- Behind each swinging link of a tine head stands a rubber buffer; this piece carries it.
- Buffer: 60 mm diameter, with an M10 stud 12 mm long. Its whole base must be supported. Datum: the middle of that base.
- Two upright 8 mm steel plates, with inner faces 67 mm to each side of the datum, end level with the buffer's base. Their edges are 42 mm wide there, centred on the datum. The piece lies across them, behind the buffer, and is welded on.
- Blows on the buffer: 0.6 kN as a rule, 4.2 kN at worst, by estimate. They push the piece away from the plates.
- Outdoors, wet.
- Six per machine, so 900 a year.

The bar bridges 142 mm between the plates' middles, with the blow at its centre: 4.2 kN × 142 / 4 = 149 N m. It also needs enough depth for the stud's thread.

S235, 20 mm thick, covers both. Through the tapped hole, the middle section of 50.4 × 20² / 6 = 3,360 mm³ sees 44 MPa, and the 12 mm stud finds thread over its whole length.

Laser cutting makes the outline free to follow the need. The middle is about 60 mm wide, just enough to back the whole buffer. Toward the ends it narrows to 30 mm, which leaves roughly 4 mm of each plate's edge bare on both sides for the weld. The bar runs 4 mm past the plates' outer faces, so a seam fits there too.

CAD program (build123d, mm):

```python
"""Stop bar."""

from functools import cache
from math import radians, sin, tan
from build123d import *

PLATE = 8
SPRING_CORE = (38, 130)
REST_D = 60
STOP_BAR = (30, 20)
SPRING_SHIM = 2
CUT = Mode.SUBTRACT


def rounded(points, radius=0):
    """A closed wire through corners (u, v), or (u, v, radius of that corner)."""
    corners, runs = [Vector(p[0], p[1]) for p in points], []
    for k, at in enumerate(corners):
        r = points[k][2] if len(points[k]) > 2 else radius
        a, b = (corners[k - 1] - at).normalized(), (corners[(k + 1) % len(corners)] - at).normalized()
        half = radians(a.get_angle(b)) / 2
        runs.append([at + a * (r / tan(half)), at + (a + b).normalized() * (r / sin(half) - r), at + b * (r / tan(half))] if r else [at])
    edges = []
    for run, after in zip(runs, runs[1:] + runs[:1]):
        if len(run) == 3:
            edges.append(Edge.make_three_point_arc(*run))
        if (after[0] - run[-1]).length > 1e-6:
            edges.append(Edge.make_line(run[-1], after[0]))
    return Wire(edges)


def outline(points, plane=Plane.XY, radius=0):
    """A sketch of that outline on the plane, facing the way the plane does."""
    turning = sum(a[0] * b[1] - a[1] * b[0] for a, b in zip(points, [*points[1:], points[0]]))
    return plane * Face(rounded(points if turning > 0 else points[::-1], radius))


def drill(d, places, plane=Plane.XY, span=(-1, 30)):
    """Holes at places on the plane, over a span along its normal."""
    add([Solid.make_cylinder(d / 2, span[1] - span[0], Plane(plane.from_local_coords((u, v, span[0])), x_dir=plane.x_dir, z_dir=plane.z_dir)) for u, v in places], mode=CUT)


FORK_HALF = SPRING_CORE[1] / 2 + SPRING_SHIM


@cache
def make_stop_bar():
    """Across two spring lugs; it carries the rest buffer."""
    half, (width, thickness) = FORK_HALF + PLATE + 4, STOP_BAR
    edge = [(-half, width / 2, 3), (0, REST_D / 2 + 1, 40), (half, width / 2, 3)]
    with BuildPart() as p:
        extrude(outline([*edge, *[(-x, -y, radius) for x, y, radius in edge]], Plane.XY.offset(-thickness)), thickness)
        drill(10, [(0, 0)], span=(-thickness, 0))
    return p.part


result = make_stop_bar()
```
